- Spacer round an M8 bolt that holds a wheel's carrier to a vehicle hull, through a hollow rail that can't bear the clamping itself.
- Rail: 40 between its faces. It may be drilled up to 14 across.
- One end meets a solid carrier with an M8 thread, the other a plate with a 9 mm hole. Both also lie on the rail, so the spacer may not stand proud.
- Bolt tightened to 10 kN; a kerb adds up to 3 kN of pull.
- 480 a year. Damp, beside aluminium.

At 480 a year I want a piece that is little more than a saw cut. Half-inch aluminium tube gives it: 12.7 outside, 8.5 bore, cut and faced to 40, flush with the rail.

The smallest contact is at the plate. Its hole takes away everything inside 9 mm, and the 0.3 chamfer everything outside 12.1. That leaves 51 mm², so 10,000 / 51 = 195 MPa, which 6061-T6 bears. The kerb's 3 kN stays well below the 10 kN clamp, so the joint doesn't open.

Both ends carry the same outer chamfer, so the sleeve starts easily into its hole and can't go in the wrong way round. Steel would be stronger than needed and would corrode the wet aluminium round it.

The part in build123d (millimetres):

```python
"""Carrier sleeve."""

from build123d import *

MODULE = 40
BOLT_SLEEVE = (12.7, 8.5, 12.8)  # half-inch tube that carries an M8 bolt's pull through a hollow rail: outside, bore, its hole


def outline(points, plane=Plane.XY):
    """A face through (u, v) or (u, v, corner radius)."""
    with BuildSketch(plane) as sketch:
        with BuildLine():
            Polyline(*[p[:2] for p in points], close=True)
        make_face()
        for u, v, radius in (p for p in points if len(p) > 2):
            fillet(sketch.vertices().sort_by_distance((u, v, 0))[0], radius)
    return sketch.sketch


def chamfered(points):
    """A turned section through (r, z) or (r, z, chamfer)."""
    section = []
    for before, p, after in zip(points[-1:] + points, points, points[1:] + points[:1]):
        ends = [Vector(p[:2]) + (Vector(q[:2]) - Vector(p[:2])).normalized() * p[2] for q in (before, after)] if len(p) > 2 else [Vector(p)]
        section += [(round(v.X, 3), round(v.Y, 3)) for v in ends]
    return section


def sleeve_section(sleeve, length, collar=None):
    """Flush with both faces of its rail; z = 0 is the one that it goes in from."""
    outside, bore = sleeve[0] / 2, sleeve[1] / 2
    head = [(outside, 0), (collar[0] / 2, 0), (collar[0] / 2, collar[1], 0.3), (bore, collar[1])] if collar else [(outside, 0, 0.3), (bore, 0)]
    return chamfered([(bore, -length), (outside, -length, 0.3), *head])


CARRIER_SLEEVE = sleeve_section(BOLT_SLEEVE, MODULE)
section = CARRIER_SLEEVE

with BuildPart() as piece:
    revolve(outline(section, Plane.XZ), Axis.Z)

result = piece.part
```
